- The moving catch of a server bezel: it snaps behind a keeper, is lifted to release, and can be blocked by a lock.
- Datum: x inwards from the bezel's end, y up from mid-height, z back to the server's face at 26 mm.
- Keeper: z = 17 to 23.8, with a gap in its edge from y = -6.4 to 5.6, x = 4.7 outwards to -0.3. Catch below the gap; free room behind to z = 32.
- Guide: x = 7.15 to 17.75, y = -10.7 to 10.7, roof at z = 21.8, and a bearing beam at z = 20 from x = 7.15 to 9.4. The guide is in a housing that is put on from behind, after the slider. Its side walls are open up to z = 20: for the catch's arm from y = -5.9 to 5.7, for a tail toward the cam from y = -9.8 to 3.9. Travel 4 mm up. The frame's wall beneath lies at z = 15.3 at x = 0 and falls inwards at 11 degrees.
- Spring: 4.2 mm across, 12.7 long, axis x = 11.7, z = 19.3, lower end at y = -9; pushes down with 4 to 9 N. Its upper end rests on two prongs of the housing, each 1.2 wide, centred at x = 10.2 and 13.2; they run from y = 3.7 to the guide's upper end and reach from the roof forward to z = 17.3. Their tips slope from y = 4.7 at z = 17.3 to y = 3.7 at z = 18.6, and press the spring to its length as the housing goes on.
- Locked cam: underside at y = -5.1 from x = 19 to 20.4, rising by 0.6 toward its end at x = 16.6; z = 17.5 to 19.
- Button beneath, at z = 15.6, with a pocket 3.5 x 8 mm centred at (11.65, -3.7).
- Loads: 100 N on the catch; 80 N upwards against the cam.
- 100,000 a year, greased.

The barb reaches 3 mm behind the keeper, so the 4 mm travel clears it by 1. Its stem is about 6.2 by 3.6 mm and sees 100 × 5.6 / 23 + 100 / 22 = 29 MPa before the notch effect. PA6-GF30 leaves room for that; the root has a 1 mm radius.

A nose sloping at 35 degrees turns the push into lift. It is 4.4 mm wide, 1.4 more than the barb, to forgive an error in height.

The arm steps down to z = 19.8 and bears on the beam close to the catch, which keeps the lever short. Two skids under the catch run on the frame and take the push of closing.

A tail ends 0.4 mm below the cam. A channel holds the spring, and a post cages it until the housing is on. An H of ribs keys into the button. It is injection moulded; a post of the core forms the barb's underside.

CAD program (CadQuery, mm):

```python
"""Latch slider. Origin, y and z are the brief's, but x runs outwards, so the part lies at negative x."""

from math import copysign, cos, radians, sin, tan
import cadquery as cq

LENGTH = 440
TIP = LENGTH / 2
WALL = 1.7
DRAFT_OUT = 0.75
SWEEP_X = 150
SWEEP = 11
KEEPER_Z = (17, 23.8)
KEEPER_PLAY = 0.2
KEEPER_Y = -6.4  # lower edge of the gap in the keeper, which is 12 high and 5 deep
HOLD_Z = KEEPER_Z[1] + KEEPER_PLAY
LOCK_Y = -4.5
CAM_GAP = 0.4
CAM_LOBE = (-3.4, 0.6)
SKIN, RIB_T, ROOT_R, FIT = 1.7, 1.2, 0.4, 0.1  # plastic wall, rib, root radius, play a side in a seat
DRAFT, SHUT, BASE = 1, 3, 10  # draft, draft where steel shuts on steel, a level below the frame's wall at the catch
HOUSING_Z = (13, 23.5)
CEILING = HOUSING_Z[1] - SKIN
PLAY = 0.3
RUN = 0.15
SLIDER_X, SLIDER_Y, SLIDER_Z, SLIDER_PARTING = (-15.6, -7.3), (-10.7, 6.7), 15.6, 16.8
GUIDE_X = -17.6
ARM_Z = 19.8
ARM_R = 0.8
BEAM_X = -9.4
TAIL_X, TAIL_W, TAIL_Y = -20, 2.8, LOCK_Y - CAM_LOBE[1] - CAM_GAP  # the locked cam stands just above the tail
BARB, BARB_R = 3, 1  # hooks so far behind the keeper; its root radius
CATCH_X, CATCH_Y, BARB_T, NOSE_T = (-4.8, -1), (KEEPER_Y + BARB_R - 0.1, 0.9), 2.6, 1.4  # thickness at stem, barb and nose
RAMP, RAMP_W, RAMP_Z = 35, BARB + 1.4, HOLD_Z + 0.5  # its lead-in, wider than the barb to forgive an error in height
CATCH_TOP = RAMP_Z + RAMP_W / tan(radians(RAMP))
SPRING_X, SPRING_Z, SPRING_Y = -11.7, 19.3, SLIDER_Y[0] + SKIN
SPRING_D = 4.2
FITTED = 12.7
CAGED = FITTED + 0.6  # the slider holds the spring at this length until the housing's prongs take it over
BUTTON_X = (-14.9, -8.4)
BUTTON_Y = (-9.2, 1.8)
BUTTON_WALL = 1.5
END_FACE = cq.Plane(origin=(SWEEP_X - TIP, 0, 0), xDir=(0, 1, 0), normal=(-sin(radians(SWEEP)), 0, cos(radians(SWEEP))))  # the frame's front face at the latch


def slope(degrees):
    return tan(radians(degrees))


def around(middle, width):
    return middle - width / 2, middle + width / 2


def grown(span, by):
    return span[0] - by, span[1] + by


def outline(corners, path, inset=0):
    """A closed wire through corners (u, v) or (u, v, radius), on a workplane; an inset needs them counterclockwise."""
    points = [cq.Vector(*c[:2]) for c in corners]
    ways = [(q - p).normalized() for p, q in zip(points, points[1:] + points[:1])]
    for i, corner in enumerate(corners):
        before, after = ways[i - 1], ways[i]
        turn = before.cross(after).z
        point = points[i] + (after - before) * (inset / turn)
        r = corner[2] if len(corner) > 2 else 0
        if r:
            r -= copysign(inset, turn)
        half = before.getAngle(after) / 2
        start = point - before * (r * tan(half))
        path = path.lineTo(start.x, start.y) if i else path.moveTo(start.x, start.y)
        if r:
            middle = point + (after - before).normalized() * (r / cos(half) - r)
            end = point + after * (r * tan(half))
            path = path.threePointArc((middle.x, middle.y), (end.x, end.y))
    return path.close()


def prism(corners, z, angle=DRAFT):
    """An outline at the first z that narrows toward the second."""
    start = outline(corners, cq.Workplane("XY", origin=(0, 0, z[0])))
    end = outline(corners, cq.Workplane("XY", origin=(0, 0, z[1])), abs(z[1] - z[0]) * slope(angle))
    return cq.Workplane(obj=cq.Solid.makeLoft([start.val(), end.val()], True))


def pad(x, y, z, r=0, angle=DRAFT):
    """The same for a rectangle."""
    return prism([(x[0], y[0], r), (x[1], y[0], r), (x[1], y[1], r), (x[0], y[1], r)], z, angle)


def section(corners, plane, span):
    """An outline on "XZ" or "YZ", run between two y or two x."""
    way = -1 if plane == "XZ" else 1  # the normal of XZ is -y
    return outline(corners, cq.Workplane(plane).workplane(offset=way * span[0])).extrude(way * (span[1] - span[0]))


def catch_root():
    """The y of the catch's stem under the barb, where it meets the arm."""
    return CATCH_Y[0] + (HOLD_Z - SLIDER_PARTING) * slope(SHUT)


(x0, x1), (y0, y1), (a, b), (inner, outer) = SLIDER_X, SLIDER_Y, CATCH_Y, CATCH_X
top, root, tip, floor = CEILING - PLAY, catch_root(), KEEPER_Y - BARB, SPRING_Z - SPRING_D / 2 - 0.1

# two skids that run on the frame under the catch
slider = pad(CATCH_X, (root, root + SKIN), (SLIDER_PARTING, BASE)).union(pad(CATCH_X, (b - SKIN, b), (SLIDER_PARTING, BASE)))
slider = slider.cut(cq.Workplane(END_FACE).workplane(offset=WALL + FIT).rect(LENGTH, LENGTH).extrude(-BASE))

# body and arm: the body runs on the guide at its four corners, leaves room for the cam, and steps down under the beam
body = [(GUIDE_X, y0, ROOT_R), (x1, y0, ROOT_R), (x1, root, ARM_R), (inner + 0.5, root), (inner + 0.5, b), (x1, b, ARM_R), (x1, y1, ROOT_R),
        (GUIDE_X, y1, ROOT_R), (GUIDE_X, y1 - TAIL_W, ROOT_R), (x0, y1 - TAIL_W, ROOT_R), (x0, TAIL_Y, ARM_R), (TAIL_X, TAIL_Y),
        (TAIL_X, TAIL_Y - TAIL_W), (GUIDE_X, TAIL_Y - TAIL_W, ROOT_R)]
slider = slider.union(prism(body, (SLIDER_PARTING, top))).union(prism(body, (SLIDER_PARTING, SLIDER_Z)))
step, across = BEAM_X - RUN, grown(SLIDER_Y, 1)
slider = (
    slider
    .cut(section([(step - 0.03, top), (step, ARM_Z), (inner + 0.1, ARM_Z, ARM_R), (inner + 0.3, top)], "XZ", across))
    .cut(section([(TAIL_X, top), (TAIL_X, ARM_Z - PLAY), (GUIDE_X + 0.1, ARM_Z - PLAY), (GUIDE_X + 0.2, top)],
                 "XZ", (TAIL_Y - TAIL_W - 1, TAIL_Y + 1)))
    .cut(section([(y0, top - 1), (y0 + 0.7, top), (y0, top)], "YZ", (GUIDE_X, x1)))  # leads the housing on
)

# the spring's channel, and the post that cages the spring in it
channel = pad(around(SPRING_X, SPRING_D + 2 * PLAY), (SPRING_Y - 0.04, y1 + 1), (top, floor), ARM_R)
slider = slider.cut(channel.faces("<Z").edges().fillet(ROOT_R))
slider = slider.union(pad(around(SPRING_X, RIB_T), (SPRING_Y + CAGED, y1 - 0.1), (floor, top), angle=DRAFT_OUT))

# an H of ribs that keys into the button
x, (near, far) = grown(BUTTON_X, -BUTTON_WALL - FIT), grown(BUTTON_Y, -BUTTON_WALL - FIT)
for rib in (x, (near, near + RIB_T)), (x, (far - RIB_T, far)), (around(sum(x) / 2, RIB_T), (near + 1, far - 1)):
    slider = slider.union(pad(*rib, (SLIDER_Z, SLIDER_Z - 2.5), ROOT_R))

# the catch, with its lead-in and square barb; it thins toward its nose and toward the barb's tip
catch = (
    prism([(inner, tip), (inner + BARB_T, tip), (outer, KEEPER_Y), (outer, b), (inner, b)], (SLIDER_PARTING, CATCH_TOP))
    .intersect(section([(root, SLIDER_PARTING), (b + 1, SLIDER_PARTING), (b + 1, HOLD_Z - 3), (b - 2, CATCH_TOP, 1.2),
                        (tip + RAMP_W, CATCH_TOP, 0.8), (tip, RAMP_Z), (tip, HOLD_Z), (a, HOLD_Z, BARB_R)], "YZ", CATCH_X))
    .cut(section([(outer, RAMP_Z), (outer, CATCH_TOP), (inner + NOSE_T, CATCH_TOP)], "XZ", across))
)

result = slider.union(catch)
```
